Two folding blades and a motor shaft meet in this part of a drone's rotor. Datum: the shaft's axis at the height of the blade pivots, with z up.

- Shaft: 4.00 mm, ending at z 9 with a 0.7 mm chamfer. It has a 1.5 mm cross hole at z 0 and a flat 0.5 mm deep from z 4 upward, its face square to that hole's axis.
- Blade pivots: 18.5 mm to each side, parallel to the shaft, on 4 mm shoulder screws with 8 mm of shoulder, then M3.
- Blade roots: 4.0 mm thick with their bushes, 5.5 mm in radius. They must fold more than 90 degrees both ways.
- Motor carrier: top at z -11.5.
- Load: 150 N outward from each blade, 11.7 N of lift and 0.33 N m, at up to 3,100 rpm.
- The rotor must run true, and the hub must come off for service.
- Yearly need: 400.

Running true comes first: the shaft's bore, both pivot holes and both forks are milled in one set-up, from 7075.

Each end is a fork with a 4.05 mm gap, 0.05 mm more than the blade root. Its tines are about 2.1 mm thick and 11 mm wide. At the pivot hole 150 N gives only 5 MPa. The fork's floor is 6.2 mm from the pivot, so the root turns with 0.7 mm to spare and the blade folds past 90 degrees.

The middle is a 16 mm boss that reaches z 12. Its 4.03 mm bore narrows to 3.8 mm just below the shaft's end, where the chamfer makes room, and the hub sits on that end. This fixes its height. A 1.5 mm spring pin at z 0 takes lift and torque; the torque puts 83 N on each of its two shear planes. An M3 set screw bears on the flat and takes out the play that would upset the balance.

The model, in build123d:

```python
"""Rotor hub. z runs up the shaft's axis from 21 mm below the brief's datum, so the blade pivots are at BLADE_Z."""

from build123d import *

LEAD_IN = 0.3
SHAFT_TOP = 30
SHAFT_FIT = 4.03
BLADE_Z = 21
BLADE_PIVOT = 18.5
HUB_D, HUB_TOP, HUB_EDGE, HUB_SCREW_Z = 16, 33, 0.8, 27.5
HUB_FLOOR_D = 3.8
REAMER_SHORT = 0.5
HUB_PIN_D = 1.5
FORK_W, FORK_H, FORK_GAP, FORK_FLOOR = 11, 8.2, 4.05, 12.3
BLADE_PIN_HOLE = 4.03
CLEAR = 200  # reach of a cut that goes right through
UP, DOWN = (Align.CENTER, Align.CENTER, Align.MIN), (Align.CENTER, Align.CENTER, Align.MAX)


def slab(x, y, z, mode=Mode.ADD):
    """A box between two values on each axis."""
    with Locations((sum(x) / 2, sum(y) / 2, sum(z) / 2)):
        Box(abs(x[1] - x[0]), abs(y[1] - y[0]), abs(z[1] - z[0]), mode=mode)


def both(half):
    return -half, half


HUB_LOW = BLADE_Z - FORK_H / 2

with BuildPart() as hub:
    with BuildSketch(Plane.XY.offset(HUB_LOW)) as plan:
        SlotCenterToCenter(2 * BLADE_PIVOT, FORK_W)
        Circle(HUB_D / 2)
        fillet([v for v in plan.vertices() if abs(v.X) < HUB_D / 2 and abs(v.Y) > 1], 4)
        with GridLocations(2 * BLADE_PIVOT, 0, 2, 1):
            Circle(BLADE_PIN_HOLE / 2, mode=Mode.SUBTRACT)
    extrude(amount=FORK_H)
    with Locations((0, 0, HUB_LOW + FORK_H)):
        Cylinder(HUB_D / 2, HUB_TOP - HUB_LOW - FORK_H, align=UP)
    chamfer(hub.edges().group_by(Axis.Z)[-1], HUB_EDGE)
    for side in both(1):
        slab((side * FORK_FLOOR, side * CLEAR), both(CLEAR), (BLADE_Z - FORK_GAP / 2, BLADE_Z + FORK_GAP / 2), Mode.SUBTRACT)
    with Locations(Pos(0, 0, HUB_LOW) * Rot(180, 0, 0)):
        CounterBoreHole(HUB_FLOOR_D / 2, SHAFT_FIT / 2, SHAFT_TOP - HUB_LOW - REAMER_SHORT, SHAFT_TOP - HUB_LOW)
        Cone(SHAFT_FIT / 2, SHAFT_FIT / 2 + LEAD_IN, LEAD_IN, align=DOWN, mode=Mode.SUBTRACT)
    with Locations((0, 0, BLADE_Z)):
        Cylinder(HUB_PIN_D / 2, CLEAR, rotation=(90, 0, 0), mode=Mode.SUBTRACT)
    with Locations(Pos(0, 0, HUB_SCREW_Z) * Rot(-90, 0, 0)):
        Cylinder(3 / 2, HUB_D, align=UP, mode=Mode.SUBTRACT)

result = hub.part
```
